Please design the pin that joins a connecting rod to its fork in a small lift. One per machine, 400 a year.

Measure from the outer face of the first fork lever. The levers are 3 mm thick, with reamed 8 mm holes, and the second one's outer face is at 16.8 mm. Between them sits the rod with a dry plastic bush of 8 mm bore. The pin goes in from one side by hand when both parts are in place, and must come out again for service.

The rod pulls with 980 N at right angles to the pin and swings about 14 degrees against the levers at each stroke. Nobody will grease it, and the hall is dusty.

A bush that runs dry wants a smooth surface that does not rust, so the pin is turned from stainless 303 and needs no coating that could wear off.

The shank is 7.96 mm, a slip fit in both levers and the bush. Shear over two sections is 980 / (2 × 49.8) = 10 MPa. Treated as a beam on the levers' middles, 13.8 mm apart with the load at its centre, it sees 980 × 13.8 / 4 = 3,400 N mm, or about 68 MPa.

A head 10 mm across and 2 mm thick stops it on one side. On the other, a groove for a standard 8 mm circlip starts at 17.6 mm, which leaves 0.8 mm of end play. The shank ends 2.5 mm beyond the groove's near edge, with a chamfer to find the holes.

The part in FreeCAD (millimetres):

```python
"""Rod pin."""

import math
import FreeCAD as App
import Part
from FreeCAD import Vector

SHEET = 3
ROD_T = 8
RUN = 0.04
SHAFT_CLIPS = {8: (0.8, 7.6, 3.2, 1.5), 10: (1, 9.6, 3.3, 1.8), 15: (1, 14.3, 3.6, 2.2), 25: (1.2, 23.9, 4.4, 3)}  # DIN 471: thickness, groove, lug, back
PIN_D = 8
FINGER_D = 10
BUSH_FLANGE = 1
PIN_PLAY = 0.4
FORK = ROD_T / 2 + BUSH_FLANGE + PIN_PLAY  # from the rod's middle to each drive lever


def profile(*corners):
    """A turned section from corners (diameter, z) or (diameter, z, chamfer): up the outside, then down the inside."""
    points = []
    for k, (d, z, *c) in enumerate(corners):
        for other in (corners[k - 1], corners[(k + 1) % len(corners)]) if c else ():
            f = c[0] / math.hypot((other[0] - d) / 2, other[1] - z)
            points.append((d + (other[0] - d) * f, z + (other[1] - z) * f))
        if not c:
            points.append((d, z))
    return points


def turned(section):
    points = [Vector(d / 2, 0, z) for d, z in section]
    face = Part.Face(Part.makePolygon(points + points[:1]))
    return face.revolve(Vector(0, 0, 0), Vector(0, 0, 1), 360)


def clip_groove(d, z, way=1, fit=0):
    """The four corners of a circlip's groove on a shaft, beside the face at z."""
    t, root = SHAFT_CLIPS[d][:2]
    low, high = sorted((z, z + way * (t + 0.1)))
    return (d + fit, low), (root, low), (root, high), (d + fit, high)


def pin_tip(clip):
    return *clip_groove(PIN_D, clip, fit=-RUN), (PIN_D - RUN, clip + 2.5, 0.5), (0, clip + 2.5)


ROD_CLIP = 2 * (FORK + SHEET + PIN_PLAY)
ROD_PIN_SECTION = profile((0, -2), (FINGER_D, -2, 0.5), (FINGER_D, 0), (PIN_D - RUN, 0), *pin_tip(ROD_CLIP))


def make_rod_pin():
    return turned(ROD_PIN_SECTION)


result = make_rod_pin()
Part.show(result)
```
